We need the front cross member under the main motor of a tracked wire saw, 150 a year. Datum: x forward, y across from the machine's middle, z up from the tops of two posts. The posts are 40 (x) by 30 (y), at x 0, y ±110.

- Motor feet rest at z 20 and cover y −167 to 164. Their M12 bolts are at x 0.5, y −141 and 138, and reach 12 below the feet. A 10 mm dowel is at x −4, y 60.
- The deck's underside is at z 25, beyond y ±176.
- A lifting frame drops over the ends from above. Its inner faces are at y −220 and 270. An M10 screw through each, at x 9, z 10, reaches 15 inward.

The motor weighs 170 kg, shared with a second member. In the worst lift, one end screw pulls up with 2,700 N. Expect water and slurry.

The lift sizes this piece. With 2,700 N at the far end, the foot-bolt hole at y 138 sees 2,700 × 132 = 356 N·m. The section there is 28 x 20 after the hole, so the stress is 191 MPa. S235 would leave a factor of only 1.2. S355 leaves 1.8.

A sawn flat bar of 40 x 25 covers the posts' width and fills the height up to the deck. A seat 344 long is milled 5 deep, which puts the feet at z 20 and leaves the ends at full height.

The bar is 489.5 long, 0.5 less than the lifting frame's opening, and its upper end edges have 2 mm chamfers to lead the frame on. Each end has an M10 thread 18 deep. The M12 and dowel holes go right through. All holes are made after welding, in a jig, so that weld distortion can't shift the motor. Zinc plating protects it from the slurry.

The model, in build123d:

```python
"""Front bearer."""

from build123d import *

NEAR, FAR = -1, 1
SIDES = (NEAR, FAR)
POST_X = -26
MOTOR_X, MOTOR_Z, MOTOR_H = -165, 583, 180
DECK_T = 15
DECK_TOP = 423
DECK_UNDER = DECK_TOP - DECK_T
BEARER_W = 40
BEARER_T = 25
BEARER_LEAD = 2
SEAT_L = 344
BEARER_OUT, BEARER_UNDER, SEAT_Z = POST_X - MOTOR_X, DECK_UNDER - BEARER_T, MOTOR_Z - MOTOR_H
MOTOR_FACE_Y = -262
MOTOR_FEET = 279
MOTOR_FOOT_C = 121
DOWEL_D = 10
DOWELS = [(MOTOR_X - 135, -114), (MOTOR_X + 135, 60)]
BAIL_Y = (-220, 270)
BAIL_SCREW_OUT = 148
BAIL_SCREW_Z = 393
BAIL_L = BAIL_Y[1] - BAIL_Y[0]
BAIL_PLAY = 0.5  # over the bearers' length; the screws draw the tongues in
BEARER_L, BEARER_Y = BAIL_L - BAIL_PLAY, (BAIL_Y[0] + BAIL_PLAY / 2, BAIL_Y[1] - BAIL_PLAY / 2)
TAP_DRILL = {5: 4.2, 6: 5, 8: 6.8, 10: 8.5, 12: 10.2, 16: 14}
TAPPED = {5: (10, 13), 6: (13, 17), 8: (16, 21), 10: (18, 23), 12: (21, 25), 16: (34, 41)}  # blind holes: depth tapped, depth drilled
UP = (Align.CENTER, Align.CENTER, Align.MIN)
MOTOR_BOLTS = [(MOTOR_X + side * MOTOR_FEET / 2, MOTOR_FACE_Y + MOTOR_FOOT_C + k * MOTOR_FEET) for side in SIDES for k in (0, 1)]
SEAT_H = SEAT_Z - BEARER_UNDER


def on_bearer(way, points):
    """Those of the points that lie on the rear (-1) or front (1) bearer, measured from its centre line."""
    return [(x - MOTOR_X - way * BEARER_OUT, y) for x, y in points if way * (x - MOTOR_X) > 0]


def bearer_ends(way):
    """The mouths of the holes for the bail's screws."""
    return [(way * (BAIL_SCREW_OUT - BEARER_OUT), y, BAIL_SCREW_Z - BEARER_UNDER) for y in BEARER_Y]


way = 1

with BuildPart() as bearer:
    with Locations((0, sum(BEARER_Y) / 2)):
        Box(BEARER_W, BEARER_L, BEARER_T, align=UP)
    chamfer(bearer.edges().filter_by(Axis.X).group_by(Axis.Z)[-1], BEARER_LEAD)  # leads the bail's tongues on
    with Locations((0, 0, SEAT_H)):
        Box(BEARER_W, SEAT_L, BEARER_T, align=UP, mode=Mode.SUBTRACT)
    with Locations(*on_bearer(way, MOTOR_BOLTS)):
        Hole(12 / 2)
    with Locations(*on_bearer(way, DOWELS)):
        Hole(DOWEL_D / 2)
    with Locations(*[Pos(mouth) * Rot(-90 * side, 0, 0) for mouth, side in zip(bearer_ends(way), SIDES)]):
        Hole(10 / 2, TAPPED[10][0])
        Hole(TAP_DRILL[10] / 2, TAPPED[10][1])

result = bearer.part
```
